Small ducted propeller for a toy quadcopter; this one turns clockwise seen from above. Datum: front face of the motor can, on the shaft's axis, z up.

- Shaft: 0.8 mm diameter, plain, end at z 4.5. The propeller must go on and come off with hand tools for a motor change.
- A 1.9 mm motor nose stands up to z 0.3.
- Duct: bore radius 16.45 mm at z 1.4, flared above, top at z 3.7. Struts lie below z -1.6; the sleeve round the motor, 4.05 mm in radius, ends at z -0.1.
- Thrust: 5.9 g in hover and 14 g at full throttle, with 0.64 mN m available at 35,000 rpm.
- It strikes walls and carpet, and must run without noticeable imbalance.
- 600,000 a year.

Wall strikes at 35,000 rpm call for a tough plastic, so it is moulded in PA6. Four blades of 31 mm diameter leave about 1 mm to the duct. They twist from 36 degrees near the hub to 18 at the tip, because the inner part moves more slowly through the air. They are 0.7 mm thick in the middle and 0.5 mm at the edges. At a tip speed of 57 m/s the pull in an even blade is only density x v² / 2 = 1.8 MPa.

The shaft seat is a 0.88 mm round bore with three flats on a 0.71 mm circle. Only the flats crush, so the boss is hardly stretched. The shaft bottoms after 3.8 mm, which leaves 0.4 mm over the motor's nose. Full torque asks for 0.64 N mm / 0.4 mm = 1.6 N of friction.

The hub is cored round its boss, which keeps the walls there at 0.7 mm. A flat core 2.6 mm deep would leave a crown of 1.9 to 2.5 mm over it, which can sink or hold a void that unbalances the propeller. So the core's end slopes with the crown, from 3 mm deep at the hub's wall to 3.8 mm at the boss. This leaves 0.7 to 1.1 mm over it, measured square to the crown, and 1.2 mm over the shaft. The gate lies on the axis, in a dimple, so that its stub does not unbalance the propeller.

The model, in FreeCAD:

```python
"""Propeller A. Its origin is the underside of the hub, on the shaft's axis, 0.7 mm above the front face of the motor can; z is up.

PROP_Z and MOTOR_Z are the heights of these two faces in the craft.
"""

import math
import FreeCAD as App
import Part
from FreeCAD import Vector

PROP_Z, HUB_R, HUB_H, HUB_SIDE_H = 17.5, 2.8, 5.3, 2.8
HUB_WALL, HUB_BOSS_R, HUB_ROOM_H, HUB_GRIP, HUB_RELIEF = 0.7, 1.15, (3, 3.8), 0.09, 0.08  # the core's depth is given at the hub's wall and at the boss
HUB_GATE_D, HUB_DIMPLE_D, HUB_DIMPLE_H = 0.6, 1.6, 0.3  # the gate lies on the axis, in a dimple
BLADES, BLADE_T, BLADE_EDGE_T, CAMBER = 4, 0.7, 0.5, 0.05
BLADE = [(1.9, -1.7, 0.5, 1.5, 2.8), (4.0, -2.4, 0.0, 2.1, 3.3), (7.0, -2.5, -0.1, 2.9, 3.4), (11.0, -2.2, 0.4, 2.6, 2.8), (15.4, -1.7, 0.9, 1.7, 2.0)]  # radius, trailing edge y and z, leading edge y and z
MOTOR_Z = 16.8
SHAFT_D = 0.8
SHAFT_OUT = 4.5

ORIGIN, Z_AXIS = Vector(0, 0, 0), Vector(0, 0, 1)


def blade_line(row, hand, lift, edge_lift):
    """Three points of a blade section's camber line, moved up by lift in the middle and edge_lift at the edges."""
    x, y0, z0, y1, z1 = row
    chord = math.hypot(y1 - y0, z1 - z0)
    upright = chord / (y1 - y0)
    return [Vector(x, hand * y0, z0 + edge_lift * upright), Vector(x, hand * (y0 + y1) / 2, (z0 + z1) / 2 + (CAMBER * chord + lift) * upright), Vector(x, hand * y1, z1 + edge_lift * upright)]


def spline(points):
    """An edge that runs smoothly through the points."""
    curve = Part.BSplineCurve()
    curve.interpolate(points)
    return curve.toShape()


hand = -1

sections = []
for row in BLADE:
    back = blade_line(row, hand, BLADE_T / 2, BLADE_EDGE_T / 2)
    face = blade_line(row, hand, -BLADE_T / 2, -BLADE_EDGE_T / 2)
    sections.append(Part.Wire([
        spline(back),
        Part.LineSegment(back[-1], face[-1]).toShape(),
        spline(face),
        Part.LineSegment(face[0], back[0]).toShape(),
    ]))
blade = Part.makeLoft(sections, True, False, False, 8)

# the crown leaves the hub's side upright and is level on the axis
side_top, top = Vector(HUB_R, 0, HUB_SIDE_H), Vector(0, 0, HUB_H)
pull = 1.15 * side_top.distanceToPoint(top) / 3
crown = Part.BezierCurve()
crown.setPoles([side_top, side_top + Vector(0, 0, pull), top + Vector(pull, 0, 0), top])
outline = Part.makePolygon([top, ORIGIN, Vector(HUB_R, 0, 0), side_top])
hub = Part.Face(Part.Wire(outline.Edges + [crown.toShape()])).revolve(ORIGIN, Z_AXIS, 360)

blades = [blade.rotated(ORIGIN, Z_AXIS, i * 360 / BLADES) for i in range(BLADES)]
prop = hub.multiFuse(blades).removeSplitter()

dimple_floor = Vector(0, 0, HUB_H - HUB_DIMPLE_H)
prop = prop.cut(Part.makeCylinder(HUB_DIMPLE_D / 2, HUB_DIMPLE_H, dimple_floor))
prop = prop.fuse(Part.makeCylinder(HUB_GATE_D / 2, HUB_DIMPLE_H, dimple_floor)).removeSplitter()  # what is left of the gate

# the hub is cored round its boss; the core's end slopes with the crown, which stays thin
core = Part.Face(Part.makePolygon([
    Vector(HUB_BOSS_R, 0, 0),
    Vector(HUB_R - HUB_WALL, 0, 0),
    Vector(HUB_R - HUB_WALL, 0, HUB_ROOM_H[0]),
    Vector(HUB_BOSS_R, 0, HUB_ROOM_H[1]),
    Vector(HUB_BOSS_R, 0, 0),
])).revolve(ORIGIN, Z_AXIS, 360)
prop = prop.cut(core)

# seat for the 0.8 mm shaft, which bottoms in it: three flats crush and leave the boss unstretched
seat_h = MOTOR_Z + SHAFT_OUT - PROP_Z
corner_r = (SHAFT_D - HUB_GRIP) / 2 / math.cos(math.pi / 3)
corners = [Vector(corner_r * math.cos(i * 2 * math.pi / 3), corner_r * math.sin(i * 2 * math.pi / 3), 0) for i in range(3)]
flats = Part.Face(Part.makePolygon(corners + corners[:1])).extrude(Vector(0, 0, seat_h))
seat = Part.makeCylinder((SHAFT_D + HUB_RELIEF) / 2, seat_h).common(flats).removeSplitter()
prop = prop.cut(seat)
prop = prop.cut(Part.makeCone(SHAFT_D / 2 + 0.15, SHAFT_D / 2 - 0.1, 0.4))

result = prop.removeSplitter()
Part.show(result)
```
